Air enters a small charcoal grill through a hole in its wall, and this part guides the slide that opens and shuts it. Angles are about the axis of the wall's curve, with 0° at the middle of the door; heights are from the door's mid-height. The part lies on a seat of 73 mm radius and is held by M5 screws with 10 mm washers at ±34.5°. The wall's hole is about 21 × 23 mm, centred 21 mm to the left. The slide is stainless spring strip, 0.46 mm thick and 35 mm high, and covers 32° of arc. It is rolled tighter than its track, so that it presses between plate and rails. It runs from −30.5° when shut to +23.5° when open, and its 14 mm high finger tab must stand out in front. Slide and track must hold each other by light friction, outdoors and beside a warm wall. The yearly need is 10,000.

The slide needs a curved track above and below, and separate rails would need joining. I fold both from the plate itself.

The part is 0.61 mm stainless 304: blanked, pressed to 73 mm radius with the rails upright, pierced and polished. The rails are folded over the slide afterwards.

- Track: the folds leave 0.8 mm for the 0.46 mm slide, whose spring takes up the 0.34 mm of play and gives the friction. The part is 37 mm high outside and 35.8 mm inside the folds. These are round inside, so the slide's square edges have 0.3 mm above and below in the middle of the gap, and just touch the bends where it presses on plate or rail.
- Rails: each covers 7.5 mm. That leaves 22 mm open between them, which the 14 mm tab passes easily.
- Length: the rails run from −30° to +30° and stop just short of the screw washers. The plate goes on to 41.5° each side, to hold the screws.
- Window: 20 × 22 mm with 3 mm corners, slightly smaller than the wall's hole, so the frame's clean edge sets the air opening.

CAD program (OpenSCAD, mm):

```openscad
// Draft frame. Both long edges are folded over the slide.

$fn = 96;
RING_FN = 320;  // facets of the large bends about the upright axis

WALL = 3;
RIB_R = 83.2;
CORNER = 3;
DOOR_R = 73;
DOOR_H = 37;
DOOR_T = 0.61;
DOOR_ANGLE = 41.5;
RAIL_ANGLE = 30;
RAIL_W = 7.5;
RAIL_GAP = 0.8;
DOOR_CORNER = 4;
DOOR_SCREW_ANGLE = 34.5;
WINDOW_FROM = -25;
WINDOW_TO = -8.5;
WINDOW_H = 22;
M5_HOLE = 5.5;

FOLD_R = RAIL_GAP / 2 + DOOR_T;
LAP = 1;  // the rail's root reaches this far into the plate
eps = 0.01;

// A place r from the upright axis whose z points outward and whose y is level.
module radial(angle, r, z = 0) {
    rotate([0, 0, angle])
        translate([r, 0, z])
            rotate([0, 90, 0])
                children();
}

function door_span(angle) = DOOR_R * sin(angle);

// A flat shape, drawn as seen along x, extruded outward.
module along_x(length) {
    rotate([90, 0, 90])
        linear_extrude(length)
            children();
}

module rounded_rect(size, r) {
    offset(r = r)
        offset(delta = -r)
            square(size, center = true);
}

module window() {
    left = door_span(WINDOW_FROM);
    right = door_span(WINDOW_TO);
    along_x(RIB_R)
        translate([(left + right) / 2, 0])
            rounded_rect([right - left, WINDOW_H], CORNER);
}

// From the plate's edge round a bend to the end of the lip.
module rail_section(lip) {
    x = DOOR_R + FOLD_R;
    z = DOOR_H / 2 - FOLD_R;
    inner = RAIL_GAP / 2;
    polygon(concat(
        [for (a = [180:-7.5:0]) [x + FOLD_R * cos(a), z + FOLD_R * sin(a)]],
        [[x + FOLD_R, z - lip], [x + inner, z - lip]],
        [for (a = [0:7.5:180]) [x + inner * cos(a), z + inner * sin(a)]],
        [[DOOR_R + DOOR_T, z - LAP], [DOOR_R, z - LAP]]
    ));
}

module outline() {
    along_x(RIB_R)
        rounded_rect([2 * door_span(DOOR_ANGLE), DOOR_H - 2 * FOLD_R], DOOR_CORNER);
}

module frame() {
    difference() {
        intersection() {
            rotate_extrude($fn = RING_FN)
                translate([DOOR_R, -DOOR_H / 2])
                    square([DOOR_T, DOOR_H]);
            outline();
        }
        window();
        for (angle = [DOOR_SCREW_ANGLE, -DOOR_SCREW_ANGLE])
            radial(angle, DOOR_R)
                cylinder(d = M5_HOLE, h = WALL, center = true);
    }
}

module rail_sector() {
    reach = 2 * DOOR_R;
    linear_extrude(DOOR_H)
        polygon([
            [0, 0],
            [reach * cos(RAIL_ANGLE), -reach * sin(RAIL_ANGLE)],
            [reach * cos(RAIL_ANGLE), reach * sin(RAIL_ANGLE)]
        ]);
}

module lip_corner() {
    rotate([0, 0, RAIL_ANGLE])
        translate([DOOR_R + FOLD_R, 0, DOOR_H / 2 - RAIL_W])
            along_x(2 * FOLD_R)
                difference() {
                    translate([-DOOR_CORNER, -eps])
                        square(DOOR_CORNER + eps);
                    translate([-DOOR_CORNER, DOOR_CORNER])
                        circle(r = DOOR_CORNER);
                }
}

// the free corners of the lip are rounded
module rail() {
    difference() {
        intersection() {
            rotate_extrude($fn = RING_FN)
                rail_section(RAIL_W - FOLD_R);
            rail_sector();
        }
        for (side = [0, 1])
            mirror([0, side, 0])
                lip_corner();
    }
}

union() {
    frame();
    rail();
    mirror([0, 0, 1]) rail();
}
```
